Patients lean their forearms on a long upholstered pad fixed on top of an aluminium beam. Design the stiff base inside that pad.

- The finished pad is 80 x 725 mm in plan with 15 mm corner radii. Its cover is 1 mm leathercloth, glued round the base's edge.
- Foam is glued to the top face.
- The beam is 60 mm wide, runs under the pad's whole length and has a 3 mm top wall. On its centreline are three 4.5 mm holes, at the pad's middle and 280 mm to each side. They are reached from inside the beam with 4.2 x 13 tapping screws.
- 500 N may rest anywhere on the pad.
- 200 a year, used indoors.

The beam carries the load, so the board only has to hold the upholstery flat, bridge 9 mm of overhang on each side and grip three screws. Plywood does all three, and glue takes to it well.

Taking the 1 mm cover off all round gives 78 x 723 mm with 14 mm corners. The thickness follows from the screw: 13 mm less the beam's 3 mm wall leaves 10 mm in the wood. At 12 mm the tip stays 2 mm short of the foam, where a patient would feel it.

The outline is laser-cut, which needs no tool at 200 a year. The three 3 mm pilot holes are drilled in a jig so that they line up with the beam. The board is symmetric end to end and can't be fitted the wrong way round.

The part in CadQuery (millimetres):

```python
"""Pad board."""

import cadquery as cq

PAD_W = 80
PAD_L = 725
PAD_R = 15
PAD_BOARD_T = 12
VINYL_T = 1
PAD_SCREWS = (-280, 0, 280)

w = PAD_W - 2 * VINYL_T
h = PAD_L - 2 * VINYL_T
t = PAD_BOARD_T
r = PAD_R - VINYL_T
points = [(0, y) for y in PAD_SCREWS]
d = 3

result = (
    cq.Workplane("XY")
    .rect(w, h)
    .extrude(t)
    .edges("|Z")
    .fillet(r)
    .faces(">Z")
    .workplane(origin=(0, 0, t))
    .pushPoints(points)
    .hole(d)
)
```
